A toothed belt drives the hollow input of a robot's elbow reducer. The driven wheel sits on that input, and cables pass through its middle.

Heights count from the end face of the reducer's input, upward.
- The input is 34 mm across, with six M3 threads on 27.5 mm, 4.5 mm deep.
- The reducer's housing begins 6 mm below the face.
- The belt is HTD 5M, 9 mm wide, with its middle 8 mm above the face. The motor's wheel has 30 teeth and flanges on both sides; the ratio is 1 to 1.
- A fixed cable sleeve, 19.6 mm outside, stands through the middle.
- 3,000 rpm, 1.6 N m at peak, reversing all day.
- It must run true without adjustment.
- 400 a year.

A 1 to 1 drive asks for 30 teeth here too, which makes the wheel 46.6 mm across. Stock pulleys have a hub and a set screw for a solid shaft, and this input is a short hollow end, so we make our own.

A 34 mm recess reaches 3 mm over the input and centres the wheel. Six M3 screws pull its 8 mm web against the end face. Their heads lie in a second recess, 5.5 mm deep, below the wheel's top. Between recess and tooth roots 4 mm of metal remains. The 21 mm bore clears the cable sleeve by 0.7 mm all round.

The teeth are 11 mm wide for the 9 mm belt. One 51 mm flange below them is enough, since the motor's wheel guides the belt on both sides. With the top open, the belt slips on from above.

6061 keeps the spinning mass low. The wheel is turned, then drilled and toothed on the mill.

CAD program (CadQuery, mm):

```python
"""Elbow pulley. Its foot of the teeth is on z = 0, 2.5 mm above the end face of the reducer's input."""

import math
import cadquery as cq

CLEAR = {3: 3.4}  # ISO 273 clearance holes
LEAD_IN = 0.5  # chamfer on spigots, bores and outer edges

J2_INPUT_Z, J2_INPUT_D = -31.5, 34
J2_INPUT_BOLTS_D, J2_INPUT_BOLTS = 27.5, 6
INPUT_PILOT = 3
TEETH = 30
PULLEY_D, PULLEY_FLANGE_D, PULLEY_FACE, TOOTH_GAP, TOOTH_DEEP, TOOTH_TIP = 46.6, 51, 11, 3.2, 2.16, 0.45
PULLEY_Z = 34  # foot of the teeth, from the reducer's mounting face toward its input end; J2_INPUT_Z counts the other way
DRIVEN_BORE = 21
ELBOW_PULLEY_WEB = 8


def disc(d, z0, z1):
    """A round step or bore between two heights."""
    return cq.Workplane("XY", origin=(0, 0, z0)).circle(d / 2).extrude(z1 - z0)


def toothed_rim():
    """The teeth of an HTD 5M pulley, with a gap on +x."""
    return (
        cq.Workplane("XY")
        .circle(PULLEY_D / 2)
        .extrude(PULLEY_FACE)
        .polarArray(PULLEY_D / 2, 0, 360, TEETH)
        .slot2D(2 * TOOTH_DEEP, TOOTH_GAP)
        .cutBlind(PULLEY_FACE)
        .edges("|Z")
        .filter(lambda e: math.hypot(e.Center().x, e.Center().y) > PULLEY_D / 2 - 0.01)
        .fillet(TOOTH_TIP)
    )


ELBOW_PULLEY_SEAT = -J2_INPUT_Z - PULLEY_Z

foot = ELBOW_PULLEY_SEAT - INPUT_PILOT
bolt_holes = (
    cq.Workplane("XY", origin=(0, 0, foot))
    .polarArray(J2_INPUT_BOLTS_D / 2, 0, 360, J2_INPUT_BOLTS)
    .circle(CLEAR[3] / 2)
    .extrude(PULLEY_FACE - foot)
)
pulley = (
    toothed_rim()
    .union(disc(PULLEY_FLANGE_D, foot, 0))
    .cut(disc(DRIVEN_BORE, foot, PULLEY_FACE))
    .cut(disc(J2_INPUT_D, foot, ELBOW_PULLEY_SEAT))
    .cut(disc(J2_INPUT_D, ELBOW_PULLEY_SEAT + ELBOW_PULLEY_WEB, PULLEY_FACE))
    .faces("<Z")
    .edges()
    .chamfer(LEAD_IN)
    .cut(bolt_holes)
)

result = pulley
```
